Two arms, one ahead of a mower's right wheel and one behind it, each carry a ground roller. Each arm swings on a chassis boss, 12 mm across at its tip, 16.5 mm long and tapered by 1 degree a side, with the roller's axis 130 mm away and 34 degrees below level. A second such boss, 36 mm from the pivot toward the roller and 29 degrees below level, must limit the swing to 10 degrees upward. The roller's pin has an 8 mm spigot, 16.5 mm long and tapped M5, with a 2 mm washer under its shoulder. That shoulder lies 11.3 mm inboard of the boss tips' plane, and the roller's middle 34 mm outboard of the shoulder. A 76 N spring links the arms below their pivots. Measured from the pivot along and square to the arm, it hooks in at 3 and 21 mm on the front arm, and at 30 and 32 mm on the rear one. Up to 130 N lifts a roller at the end of its swing. Tooling money is short; 6,000 arms are needed a year, for wet grass.

Front and rear arms differ only in where the spring hooks in. Turned round in its own plane, one shape serves both if it has an ear on each side, so one mould makes all 6,000. The longer ear has a gusset.

The arm is a tray of glass-filled nylon, 15 mm deep, with a 3 mm web and braces against the twist from the overhung roller. A slot in the web takes the stop boss. There, 130 N at the roller bends the side walls to about 10 MPa, taking 94 mm of lever and walls 3.2 × 15 mm.

The roller end is cranked inward, so the pin gets a long seat and the roller stays close to the arm. A neck 18 mm across surrounds the 8 mm bore, and a square hole behind it grips a carriage bolt, so the pin can be screwed on from outside alone. The pivot hub is 16 mm long and tapered like its boss.

The part in build123d (millimetres):

```python
"""Roller arm. A tray along x from the roller's pin to its pivot, cranked inward at the pin. An ear on each side lets one mould serve both arms.
The origin lies on the roller's axis, in the arm's outer face, 0.3 inboard of the boss tips; z points outboard."""

import math
from build123d import *

ARM_W = 30
ARM_WAIST = 20
ARM_DEPTH = 15
ARM_WEB = 3
ARM_HEAD_Z, ARM_HEAD_T, ARM_CRANK_AT, ARM_NECK_D, ARM_NECK_Z, ARM_COLLAR_T = -34, 10, 14, 18, -13, 2  # the cranked end that carries the roller
ARM_SQUARE_Z = ARM_HEAD_Z + 3.8
ARM_L, ARM_HUB_L, ARM_PIVOT_D, ARM_PLAY, ARM_STOP_R, ARM_SWING = 130, 16, 12, 0.3, 36, 10  # the swing lifts the roller by 20
ARM_EARS, ARM_EAR_R, ARM_EYE_R = [(ARM_L - 3, 21), (ARM_L - 30, -32)], 4.5, 1.75  # where the spring hooks into the front arm and into the rear one
ARM_GUSSET = 11  # behind the long ear
PIN_SEAT_D = 8
PIN_SEAT_L = 16.5


def tan(degrees):
    return math.tan(math.radians(degrees))


def polar(r, degrees):
    return r * math.cos(math.radians(degrees)), r * math.sin(math.radians(degrees))


def peg(at, d, tip, root, draft=0.6):
    """A boss or core pin along z: d across at its tip, wider toward its root."""
    h = abs(root - tip)
    plane = Plane((at[0], at[1], tip), z_dir=(0, 0, root - tip))
    return Solid.make_cone(d / 2, d / 2 + h * tan(draft), h, plane) if draft else Solid.make_cylinder(d / 2, h, plane)


def rib(a, b, t, tip, root, draft=0.6):
    """A rib from a to b in plan, t thick at its tip."""
    a, b = Vector(a[0], a[1], 0), Vector(b[0], b[1], 0)
    along = (b - a).normalized()
    across = Vector(-along.Y, along.X, 0)
    outline = lambda z, more: Wire.make_polygon([p + along * (way * more) + across * (side * (t / 2 + more)) + Vector(0, 0, z) for p, way, side in ((a, -1, -1), (b, 1, -1), (b, 1, 1), (a, -1, 1))])
    return Solid.make_loft([outline(tip, 0), outline(root, abs(root - tip) * tan(draft))], ruled=True)


def stack(outline, levels):
    """A drafted body through one outline, inset by so much at each height: levels are (z, inset)."""
    return Solid.make_loft([outline(inset).outer_wire().moved(Location((0, 0, z))) for z, inset in levels], ruled=True)


def arm_outline(inset):
    """It tapers from the pivot's end to the head."""
    r, waist, wide = ARM_W / 2 - inset, ARM_WAIST / 2 - inset, ARM_L - ARM_STOP_R - 10
    with BuildSketch() as arm:
        Circle(r)
        Polygon((0, -waist), (wide, -r), (ARM_L, -r), (ARM_L, r), (wide, r), (0, waist), align=None)
        with Locations((ARM_L, 0)):
            Circle(r)
    return arm.face()


def beside_arm(*corners):
    """What lies beyond one of the arm's cranked faces, from its (x, z) corners."""
    with BuildPart() as room:
        with BuildSketch(Plane.XZ):
            Polygon(*corners, align=None)
        extrude(amount=ARM_W / 2 + 2, both=True)
    return room.part


def over_arm_head():
    low = ARM_HEAD_Z + ARM_HEAD_T
    return beside_arm((-ARM_W, 1), (-ARM_W + 2, low), (ARM_CRANK_AT, low), (ARM_CRANK_AT - low + 1, 1))


def stop_slot(inset):
    """The slot in which the chassis's stop boss limits the swing."""
    back, aside = polar(ARM_STOP_R, ARM_SWING / 2)
    with BuildSketch() as slot:
        with Locations((ARM_L - back, 0)):
            SlotOverall(2 * aside + ARM_PIVOT_D + 0.04 - 2 * inset, ARM_PIVOT_D + ARM_PLAY - 2 * inset, rotation=90)
    return slot.face()


ROLLER_AT = ARM_NECK_Z + ARM_COLLAR_T

heel, seat = ARM_CRANK_AT - 1.5, ROLLER_AT - PIN_SEAT_L - 0.5
knee = heel - ARM_HEAD_Z - ARM_DEPTH
with BuildPart() as arm:
    add(stack(arm_outline, [(0, 0), (ARM_HEAD_Z, 0.5)]))
    with BuildPart(mode=Mode.SUBTRACT):
        add(stack(arm_outline, [(-ARM_WEB, 3.2), (-ARM_DEPTH - 1, 3)]))
        add(beside_arm((-ARM_W, 0), (-ARM_W, -ARM_DEPTH - 2), (knee - 1.7, -ARM_DEPTH - 2), (knee + ARM_DEPTH + 0.3, 0)), mode=Mode.SUBTRACT)
    add([rib(a, b, 2, 1 - ARM_DEPTH, -1) for a, b in (((knee + 13, -10.5), (63, 12)), ((63, 12), (82, -13)), ((108, -13), (108, 13)))])  # braces against twist
    add(over_arm_head(), mode=Mode.SUBTRACT)
    add(beside_arm((heel, ARM_HEAD_Z), (ARM_L + ARM_W, ARM_HEAD_Z), (ARM_L + ARM_W, -ARM_DEPTH), (knee, -ARM_DEPTH)), mode=Mode.SUBTRACT)
    with BuildPart(mode=Mode.SUBTRACT):  # cores the head out round the bolt's seat
        add(stack(arm_outline, [(ARM_HEAD_Z + ARM_HEAD_T - ARM_WEB - 1, 3.8), (ARM_HEAD_Z - 1, 3.65)]))
        add([peg((0, 0), 14, ARM_HEAD_Z - 2, 0, 1), *(rib(polar(6, a), polar(13, a), 2.2, ARM_HEAD_Z - 2, 0) for a in (45, 135, 225, 315))], mode=Mode.SUBTRACT)
    add([peg((0, 0), ARM_NECK_D, ARM_NECK_Z, ARM_HEAD_Z + ARM_HEAD_T - 1, 1), peg((ARM_L, 0), ARM_PIVOT_D + 6, -ARM_HUB_L, -1)])
    with BuildSketch():  # ears for the spring
        for x, y in ARM_EARS:
            SlotCenterPoint((x, 0.75 * y), (x, y), 2 * ARM_EAR_R)
        x, y = ARM_EARS[1]
        Polygon((x - ARM_EAR_R, y), (x, y), (x, 1 - ARM_W / 2), (x - ARM_EAR_R - ARM_GUSSET, 1 - ARM_W / 2), align=None)
        with Locations(*ARM_EARS):
            Circle(ARM_EYE_R, mode=Mode.SUBTRACT)
    extrude(amount=-ARM_WEB)
    add([peg((0, 0), PIN_SEAT_D + 0.05, seat, 0, 0.55), peg((0, 0), PIN_SEAT_D, ARM_NECK_Z - 0.8, ARM_NECK_Z, 45), peg((0, 0), 5.3, seat + 1, ARM_SQUARE_Z, 0)], mode=Mode.SUBTRACT)
    add(rib((-2.5, 0), (2.5, 0), 5, ARM_SQUARE_Z, ARM_HEAD_Z, 0), mode=Mode.SUBTRACT)  # grips the square neck of the bolt, DIN 603
    add([peg((ARM_L, 0), ARM_PIVOT_D + ARM_PLAY, 1, -ARM_HUB_L - 1, 1), peg((ARM_L, 0), ARM_PIVOT_D + ARM_PLAY, 1 - ARM_HUB_L, -ARM_HUB_L, 45)], mode=Mode.SUBTRACT)
    add(stack(stop_slot, [(0.1, -0.01), (-ARM_WEB - 0.1, -0.07)]), mode=Mode.SUBTRACT)

result = arm.part
```
